In a floor sweeper, one removable cover leads air from a panel filter to a fan, and this is its flat underside, with a formed plastic lid, 35 mm high, bonded on top whose rim is 420 × 120 mm over the filter and 112 mm wide from there to 228 mm ahead. From the filter's centre, the fan's 92 mm inlet lies 169 mm ahead, four M4 thumb screws stand 228 mm to each side and 46 mm ahead and behind, a filter shaker's two M4 screws are 116 mm left and 39 mm ahead and behind, and its 3 mm lead passes, in a grommet for a 6.4 mm hole, 40 mm left and 80 mm ahead. The filter's air opening is 400 × 100 mm, foam under the fan end, squeezed by 2 mm, pushes up with 13 N, larger pieces of a torn filter must not reach the impeller, and 200 are needed a year.

All four screws sit beside the filter, so the fan end is a free tongue that its own seal pushes up. Its load acts 123 mm ahead of the front screws. In 3 mm aluminium, 116 mm wide, the tongue itself bends by 13 × 123³ / (3 × 70,000 × 261) = 0.44 mm. ABS of that thickness is about thirty times less stiff.

But the tongue hangs on a strip only 12 mm wide, ahead of the filter's opening. On each side 142 mm of it takes 13 × 113 / 2 = 735 N mm and twists by 735 × 142 / (26,000 × 91) = 0.044 rad, which would lift the fan end by another 5 mm. The foam is squeezed by only 2 mm, so the bare sheet can't hold it; the bonded lid must. With the lid's top 35 mm above the sheet, the moment becomes a push and a pull of 13 × 113 / 35 = 42 N, and the strip bends in its own plane by 21 × 142³ / (12 × 70,000 × 432) = 0.166 mm. That lifts the fan end by 0.166 × 113 / 35 = 0.54 mm, so 1.0 mm in all, and the lid's own give comes on top. The lid must therefore be bonded all round, and the foam's squeeze measured on the first cover.

I laser-cut it from 5052, which also gives every opening in one pass. The outline stands 2 mm outside the lid's rim as a ledge for adhesive, with rounded ears out to the thumb screws. Two 30 mm tongues reach into the filter's opening and carry the shaker.

Over the fan I leave a grille in the sheet: nine slots, 7 mm wide at 10 mm pitch. It holds back larger pieces of a torn filter and leaves about two thirds of the inlet open.

The model, in build123d:

```python
"""Plenum floor. x to the left, y to the rear, z up from its underside; the filter's centre is at y = 164."""

from math import acos, pi
from build123d import *

SIDES = (1, -1)
CUT = Mode.SUBTRACT
CLEAR = {3: 3.4, 4: 4.5, 5: 5.5, 6: 6.6, 8: 9}  # ISO 273, medium
WALL = 3
FILTER = (420, 120, 38)
FILTER_Y = 164
SEAL_W = 10
LID_NOSE = (56, -64)
SPACERS = [(s * 228, y) for s in SIDES for y in (118, 210)]
FAN_Y = -5
FAN_INLET = 92
FAN_GRILLE = (7, 10)
SHAKER_X = 116
SHAKER_W = 30
SHAKER_SCREWS = 78
PORT_D = 6.4


def rounded(width, length, radius, at=(0, 0), front=None):
    with BuildSketch() as outline:
        with Locations(at):
            Rectangle(width, length)
        fillet(outline.vertices().group_by(Axis.Y)[0], front or radius)
        fillet(outline.vertices().filter_by(lambda v: v.Y > at[1] + length / 2 - 0.01), radius)
    return outline.sketch


def softened(points, radius):
    """A polygon with rounded corners; radius is one for all, or one for each."""
    with BuildSketch() as outline:
        Polygon(*points, align=None)
        for corner, r in zip(points, radius if isinstance(radius, tuple) else [radius] * len(points)):
            if r:
                fillet(outline.vertices().sort_by_distance((*corner, 0))[0], r)
    return outline.sketch


def both_sides(half):
    return [*half, *((-x, y) for x, y in half[::-1])]


def link(a, b, ra, rb):
    """Two discs and the web between their tangents."""
    a, b = Vector(a), Vector(b)
    way, angle = (b - a).normalized(), acos((ra - rb) / (b - a).length) * 180 / pi
    up, down = way.rotate(Axis.Z, angle), way.rotate(Axis.Z, -angle)
    with BuildSketch() as outline:
        with BuildLine():
            ThreePointArc(a + up * ra, a - way * ra, a + down * ra)
            Line(a + down * ra, b + down * rb)
            ThreePointArc(b + down * rb, b + way * rb, b + up * rb)
            Line(b + up * rb, a + up * ra)
        make_face()
    return outline.sketch


def discs(points, diameter):
    """Round holes in the sketch in hand."""
    with Locations(*points):
        Circle(diameter / 2, mode=CUT)


FILTER_WAY = (FILTER[0] - 2 * SEAL_W, FILTER[1] - 2 * SEAL_W)
LID_PORT = (40, FILTER_Y - FILTER[1] / 2 - 20)


def lid_plan(grow):
    x, y0, y1 = FILTER[0] / 2 + grow, FILTER_Y - FILTER[1] / 2 - grow, FILTER_Y + FILTER[1] / 2 + grow
    half = [(LID_NOSE[0] + grow, LID_NOSE[1] - grow), (LID_NOSE[0] + grow, y0), (x, y0), (x, y1)]
    radii = (50 + grow, 20 - grow, 15 + grow, 15 + grow)
    return softened(both_sides(half), radii + radii[::-1])


with BuildPart() as floor:
    with BuildSketch():
        add(lid_plan(2))
        add([link((0, y), (x, y), 12, 12) for x, y in SPACERS])
        add(rounded(*FILTER_WAY, 5, (0, FILTER_Y)), mode=CUT)
        add([rounded(SHAKER_W, 30, 4, (SHAKER_X, FILTER_Y + s * (SHAKER_SCREWS / 2 + 5))) for s in SIDES])
        for k in range(-4, 5):  # a grille over the fan's inlet
            with Locations((k * FAN_GRILLE[1], FAN_Y)):
                SlotOverall(2 * int((FAN_INLET**2 / 4 - (abs(k) * FAN_GRILLE[1] + 1) ** 2) ** 0.5), FAN_GRILLE[0], rotation=90, mode=CUT)
        discs([*SPACERS, *((SHAKER_X, FILTER_Y + s * SHAKER_SCREWS / 2) for s in SIDES)], CLEAR[4])
        discs([LID_PORT], PORT_D)
    extrude(amount=WALL)

result = floor.part
```
